Hoses and cables for a welding gun pass through a greased, hollow reducer in a robot's arm. A liner is needed between the two. It turns with the forearm, ±210° at up to 175°/s. Heights are from the reducer's output face, positive into the forearm.

1. Forearm: a recess 105 mm across and 3 mm deep, then a 70 mm bore down to 40 mm. The liner is held here.
2. The reducer's output face, with a 96 mm hole, closes that recess.
3. The reducer's input has a 72 mm bore and spins round the liner at about 1,050 rpm.
4. At the far end a 70 × 85 × 8 mm lip seal sits from −151 to −143, and the housing's 74 mm bore ends at −167. The liner must pass both.
5. The lines, bundles of 35 and 15 mm, need 55 mm clear and no sharp edge.
6. Quantity: 400 a year.

Seal and spinning input leave little choice outside: 70 mm suits the lip and clears the input by 1 mm all round. A 4 mm wall then gives the lines a 62 mm bore, and stays stiff enough over 204 mm of length not to touch the input.

I turn it from 6061-T6 tube and hard-anodise it, because the lip and the lines both rub on it and bare aluminium would wear.

The forearm end is 70.09 mm over 31 mm, a press fit. A press fit alone could creep, so a collar 104 mm across and 2.7 mm thick sits in the recess. The reducer's face laps over it by 4 mm all round and shuts it in, so no screws are needed.

The far end runs to −170, just past the housing. It carries a 25° cone that takes 4 mm off the diameter, so that the liner slides into the seal without turning its lip. The bore's edges are chamfered 1 mm for the lines.

The model, in FreeCAD:

```python
"""J4 liner."""

import math
import FreeCAD as App
import Part
from FreeCAD import Vector


def revolved(profile):
    """A profile of (radius, z) turned about the z axis."""
    points = [Vector(radius, 0, z) for radius, z in profile]
    face = Part.Face(Part.makePolygon(points + points[:1]))
    return face.revolve(Vector(0, 0, 0), Vector(0, 0, 1), 360)


def steps(outside, inside, edge=0.5):
    """The section of a turned piece from its steps (diameter, from, to), with every outer corner chamfered."""
    corners = [Vector(d / 2, z, 0) for d, *ends in outside for z in ends] + [Vector(d / 2, z, 0) for d, *ends in inside for z in ends][::-1]
    profile = []
    for before, at, after in zip(corners[-1:] + corners, corners, corners[1:] + corners[:1]):
        proud = (at - before).cross(after - at).z > 0 and min((at - before).Length, (after - at).Length) > 2 * edge
        profile += [at + (p - at).normalize() * edge for p in (before, after)] if proud else [at]
    return [(p.x, p.y) for p in profile]


def led_in(profile, end, off):
    """The section with a cone of 25 degrees that leads a lip seal on at one end, 1 or -1, and takes off so much of the diameter."""
    tip = max(end * z for _, z in profile)
    near = sorted((corner for corner in profile if tip - end * corner[1] < 2), reverse=True)
    radius = near[0][0]
    cone = {near[0]: (radius, end * (tip - round(off / 2 / math.tan(math.radians(25)), 1))), near[1]: (radius - off / 2, end * tip)}
    return [cone.get(corner, corner) for corner in profile]


J4_LINER = led_in(steps([(70, -170, 0.3), (104, 0.3, 3), (70.09, 3, 34)], [(62, -170, 34)], 1), -1, 4)  # the carrier shuts its collar in

result = revolved(J4_LINER)
Part.show(result)
```
